- Joins the two tilt-ram brackets of a fork mast, so that the rams don't twist its open-section rails.
- Datum: the mast's centre line and the rails' rear faces; depths run backward.
- Rails: outer sides at ±347 mm. Bracket plates: 9 mm forward of the datum, outboard of the rails. Bracket lugs: inner faces at ±372 mm.
- Ram pins: 35 mm, at ±405 mm, 36 deep, standing 2 mm through the inner lugs.
- Passing through: 55 mm lift cylinders at ±300 mm, 43 deep; slack chains at ±200 mm, needing 40 wide and 30 deep.
- Carried: a lock on four M8 screws, 84 × 70 mm apart, centred 56 deep; a box on two M6, 106 mm apart, centred 125 mm left, 68 deep.
- Cables limit the depth to 125 mm.
- Each ram acts 64 mm outboard of the rail's web. It pulls 37 kN with the mast upright and laden; at the 20 MPa relief it pulls 95 kN or pushes 127 kN.
- 60 a year.

Each ram's offset pull makes a moment of 95 × 64 = 6.1 kN m at relief. The tie takes it as a beam on edge, from one bracket to the other.

It is a 20 mm plate of S355, laser cut, tapped, and welded to rails and brackets. It is 120 mm deep, close to what the cables allow. Its ends reach past the rails to the bracket plates and inner lugs, 744 mm overall, with a 6 mm notch at each end for the tail of the pin.

The cylinders pass through 60 mm holes. The chains get notches 50 mm wide and 40 mm deep, and these leave the weakest section, 80 mm. Its modulus is 21,300 mm³, so the stress is about 111 MPa laden and 286 MPa at relief, against a yield of 345 at this thickness. Pushing a blocked mast at relief would give about 380 MPa, so pushing pressure must be held to 15 MPa.

Lock and box screw into it directly.

The part in build123d (millimetres):

```python
"""Ram tie. Runs from one tilt bracket's inner lug to the other's, so that the rams don't twist the rails; it carries the carriage lock and the junction box.
x runs to the right from the mast's centre line, y forward; the rails' rear faces lie at y = 208, so a depth d is at y = 208 - d."""

from build123d import *

RAM_PIN_D = 35
CHANNEL_H = 120
OUTER_Y = 347
OUTER_Z = 268
OUTER_BACK = OUTER_Z - CHANNEL_H / 2
TIE_T = 20
LUG_T = 12
LUG_R = 45
EYE_GAP = 42
RAM_Y = 405
RAM_PIN = (222, 172)
EAR_Z = 217
LIFT_Y = 300
LIFT_Z = 165
LIFT_D = 55
RAM_TIE_Z = 88
CHAIN_Y = 200
LOCK_Z = 152
LOCK_SCREWS = (84, 70)
JUNCTION_AT = (-125, 140)
JUNCTION_SCREWS = [(-53, 0), (53, 0)]
ON = (Align.CENTER, Align.CENTER, Align.MIN)


def grid(x, y, pitch_x, pitch_y, columns=2, rows=2):
    """Points of a grid about its middle."""
    return [(x + (i - (columns - 1) / 2) * pitch_x, y + (k - (rows - 1) / 2) * pitch_y) for k in range(rows) for i in range(columns)]


def holes(points, diameter):
    """Round holes in the sketch that is being drawn."""
    with Locations(*points):
        Circle(diameter / 2, mode=Mode.SUBTRACT)


def rod(diameter, z0, z1, at=((0, 0),), mode=Mode.ADD):
    """Upright cylinders from z0 to z1, in the part that is being built."""
    with Locations(*[(x, y, z0) for x, y in at]):
        Cylinder(diameter / 2, z1 - z0, align=ON, mode=mode)


def bore(diameter, z0, z1, at=((0, 0),)):
    rod(diameter, z0, z1, at, Mode.SUBTRACT)


def outline(*corners, cut=False):
    """A polygon; a third number rounds that corner, or with cut chamfers it."""
    with BuildSketch() as sketch:
        Polygon(*[c[:2] for c in corners], align=None)
        for x, y, size in (c for c in corners if len(c) == 3):
            (chamfer if cut else fillet)(sketch.vertices().sort_by_distance((x, y, 0))[0], size)
    return sketch.sketch


def cross_tie(back):
    """A plate across the backs of the outer rails; the lift cylinders and the slack chains pass through it."""
    with BuildPart() as p:
        with BuildSketch():
            add(outline((-OUTER_Y, back), (OUTER_Y, back), (OUTER_Y, OUTER_BACK), (-OUTER_Y, OUTER_BACK)))
            holes([(s * LIFT_Y, LIFT_Z) for s in (-1, 1)], LIFT_D + 5)
            with Locations(*[(s * CHAIN_Y, OUTER_BACK) for s in (-1, 1)]):
                RectangleRounded(50, 80, 15, mode=Mode.SUBTRACT)
        extrude(amount=TIE_T)
    return p.part


tip, tie = RAM_Y - EYE_GAP / 2 - LUG_T, cross_tie(RAM_TIE_Z)
with BuildPart() as p:
    add(tie)
    with BuildSketch():
        add(outline((OUTER_Y, RAM_TIE_Z), (tip, RAM_PIN[1] - LUG_R), (tip, EAR_Z), (OUTER_Y, EAR_Z)))
        with Locations((tip, RAM_PIN[1])):
            RectangleRounded(12, RAM_PIN_D + 5, 4, mode=Mode.SUBTRACT)  # for the tail of the pin
        mirror(about=Plane.YZ)
    extrude(amount=TIE_T)
    bore(8, 0, TIE_T, grid(0, LOCK_Z, *LOCK_SCREWS))
    bore(6, 0, TIE_T, [(JUNCTION_AT[0] + y, JUNCTION_AT[1]) for y, _ in JUNCTION_SCREWS])

result = p.part
```
